We need the rotor of a vane vacuum pump: 1,440 rpm, 1.2 N·m, continuous running. Datum is the chamber's rear face on the rotor's axis, forward positive, in mm.

- Chamber: iron, bore ⌀51×20, its axis 5.96 below the rotor's. The gap at the top must be 0.04, the end play 0.04.
- Bearings: iron, ⌀18, from −2 to −9.5 and from 22 forward, play 0.04. Between chamber and bearing a 2 mm chamfer holds oil at 0.5 bar, which must reach the vanes' roots.
- Two vanes, 23 long, 5.92 thick and 19.92 wide, pushed apart by one ⌀2.8 spring; they need 0.08 of play.
- Rear: an ⌀18 shaft seal between −9.5 and −16, fitted before the rotor; then the coupling, from −17.5, with a slot 6.04 wide and 4 deep.
- Front: the oil pump's hub, from 31.5, slot 6 wide and 4 deep, square to the vanes for the oil pump's timing, in the same bearing bore.

Oil reaches 90 °C. Yearly quantity 2,000.

The gap of 0.04 mm at the top fixes the body at 39 mm, and the end play makes it 19.96 mm long. Vanes, bearings and couplings all rub on this part, so it needs a hard skin without distortion. I turn it from 31CrMoV9, nitride it and grind it. Nitriding needs no quench, which would warp a slotted body.

Both vanes share one slot, 6 mm wide, broached straight through. Two separate blind slots could not be broached and would need a spring each.

Between body and journals I turn reliefs 16 mm across and 2 mm long. With the bearings' chamfers they form rings of oil. The slot is 23.6 mm long, so it opens 1.8 mm into each relief and oil reaches the vanes' roots.

The journals are 17.96 mm. Each end has a driving tongue 5.96 mm wide and 4 mm long. At the rear the tongue's edges lie 1 mm inside the journal's radius, and a cone follows. The milled edges then pass the seal without cutting its lip.

The model, in OpenSCAD:

```openscad
// Rotor. z runs forward from the middle of the body, which lies 10 mm ahead of the chamber's rear face.

$fn = 96;

ROTOR_D = 39;
ROTOR_L = 20;
JOURNAL = 18;
PLAY = 0.04;
SHAFT_LEAD = [1, 1.8];
VANE_T = 6;
// each bearing's chamfer and its journal's relief form a ring of oil, which the vane slot opens into
OIL_RING = 2;
NECK_D = 16;
TONGUE_W = 6;
TONGUE_L = 4;
REAR_JOURNAL = 17;
FRONT_JOURNAL = 11;
eps = 0.01;

// Two flats from z = 0 upward leave a driving tongue along Y.
module tongue() {
    for (s = [1, -1])
        translate([s * ((TONGUE_W - PLAY) / 2 + 5), 0, (TONGUE_L + eps) / 2])
            cube([10, JOURNAL, TONGUE_L + eps], center = true);
}

// Outline (r, z) of a driving end at z: its milled edges pass inside the seal's lip, which a cone then opens.
function shaft_end(r, z) = [
    [r - SHAFT_LEAD[0], z],
    [r - SHAFT_LEAD[0], z + TONGUE_L],
    [r, z + TONGUE_L + SHAFT_LEAD[1]]
];

rear = -ROTOR_L / 2 - REAR_JOURNAL - TONGUE_L;
front = ROTOR_L / 2 + FRONT_JOURNAL + TONGUE_L;
SLOT_L = ROTOR_L + 2 * OIL_RING - 0.4;

j = (JOURNAL - PLAY) / 2;
end = (ROTOR_L - PLAY) / 2;
shoulder = [
    [ROTOR_D / 2, end],
    [NECK_D / 2, end],
    [NECK_D / 2, end + OIL_RING],
    [j, end + OIL_RING]
];

difference() {
    rotate_extrude()
        polygon(concat(
            [[0, rear]],
            shaft_end(j, rear),
            [for (i = [len(shoulder) - 1 : -1 : 0]) [shoulder[i][0], -shoulder[i][1]]],
            shoulder,
            [[j, front - 1.5], [j - 0.5, front], [0, front]]
        ));
    cube([ROTOR_D + 2 * eps, VANE_T, SLOT_L], center = true);
    translate([0, 0, rear + TONGUE_L]) mirror([0, 0, 1]) tongue();
    translate([0, 0, front - TONGUE_L]) tongue();
}
```
